A robot vacuum's floor roller is driven through one intermediate double gear, which is the part wanted. It spins at about 2,100 rpm on a fixed 2 mm steel pin, between 5 mm bosses that stand 7.6 mm apart. On the upper level a 10-tooth motor pinion, shifted +0.35, drives it at 20 mm centre distance with a 4:1 reduction. On the lower level it drives the roller's 30-tooth unshifted gear at 19.2 mm. Both mates are module 0.8, 20°, 3.5 mm wide, and their levels are 3.9 mm apart. When hair jams the roller, 0.25 N m at the roller puts 21 N on the lower teeth. Yearly need: 100,000.

The distances settle the teeth. At module 0.8, 19.2 mm from a 30-tooth gear asks for 18 teeth, and 4:1 on the motor's pinion asks for 40, shifted −0.35 to keep 20 mm.

I mould both in acetal, which slides well on the steel pin. With a form factor near 0.29, a jam stresses the small teeth to 21 / (3.5 × 0.8 × 0.29) = 26 MPa, which acetal carries.

The 18-tooth gear would be a thick lump about 12 mm across at its roots, and would sink as it cools. I therefore core it from the large gear's side with a ring-shaped pocket between 5.6 and 9.4 mm diameter, which leaves a 1.5 mm wall under the teeth and a 2 mm floor. The large gear is recessed to a 1.8 mm web. The central hub runs the full 7.4 mm, has a 2.12 mm bore and meets the bosses with 0.2 mm of play.

The model, in FreeCAD:

```python
"""Step gear."""

import math
import FreeCAD as App
import Part
from FreeCAD import Vector

DRAFT = 1  # degrees
MODULE = 0.8
GEAR_TEETH = 40
TOOTH_SHIFT = 0.35
BACKLASH = 0.14
GEAR_W, GEAR_STEP = 3.5, 3.9
ROLLER_STEP_TEETH = 18


def sin(angle):
    return math.sin(math.radians(angle))


def cos(angle):
    return math.cos(math.radians(angle))


def tan(angle):
    return math.tan(math.radians(angle))


def polar(r, angle):
    return Vector(r * cos(angle), r * sin(angle), 0)


def ring(outer, inner, a, b):
    """Ring between two diameters from a down to b, narrowing toward b by the draft."""
    depth = a - b
    inset = depth * tan(DRAFT)
    base = Vector(0, 0, b)
    outside = Part.makeCone(outer / 2 - inset, outer / 2, depth, base)
    inside = Part.makeCone(inner / 2 + inset, inner / 2, depth, base)
    return outside.cut(inside)


def gear_outline(teeth, shift=0, phase=0):
    """Involute spur teeth of 20 degrees; one tooth points along the phase angle."""
    pitch = MODULE * teeth / 2
    base, tip, root = pitch * cos(20), pitch + MODULE * (1 + shift - 0.05), pitch - MODULE * (1.25 - shift)

    def involute(r):
        t = math.acos(base / r)
        return math.degrees(math.tan(t) - t)

    def half(r):
        thickness = MODULE * (math.pi / 2 + 2 * shift * tan(20)) - BACKLASH / 2
        return math.degrees(thickness / (2 * pitch)) + involute(pitch) - involute(r)

    foot = max(base, root)
    flank = (foot, (foot + tip) / 2, tip)
    edges = []
    for k in range(teeth):
        mid, following = phase + k * 360 / teeth, phase + (k + 1) * 360 / teeth
        edges += [Part.Arc(*(polar(r, mid - half(r)) for r in flank)).toShape(),
                  Part.LineSegment(polar(tip, mid - half(tip)), polar(tip, mid + half(tip))).toShape(),
                  Part.Arc(*(polar(r, mid + half(r)) for r in flank[::-1])).toShape()]
        gap = [polar(r, mid + half(foot)) for r in sorted({foot, root}, reverse=True)]
        gap += [polar(r, following - half(foot)) for r in sorted({foot, root})]
        edges += [Part.LineSegment(p, q).toShape() for p, q in zip(gap, gap[1:])]
    return Part.Face(Part.Wire(edges))


gear = gear_outline(ROLLER_STEP_TEETH).extrude(Vector(0, 0, GEAR_STEP))
wheel = gear_outline(GEAR_TEETH, -TOOTH_SHIFT).extrude(Vector(0, 0, GEAR_W))
wheel.translate(Vector(0, 0, GEAR_STEP))
gear = gear.fuse(wheel).removeSplitter()
gear = gear.cut(ring(26, 5.6, GEAR_STEP + GEAR_W, GEAR_STEP + 1.8))
gear = gear.cut(ring(9.4, 5.6, GEAR_STEP + 1.8, 2))
gear = gear.cut(Part.makeCylinder(2.12 / 2, 2 * GEAR_STEP))

result = gear.removeSplitter()
Part.show(result)
```
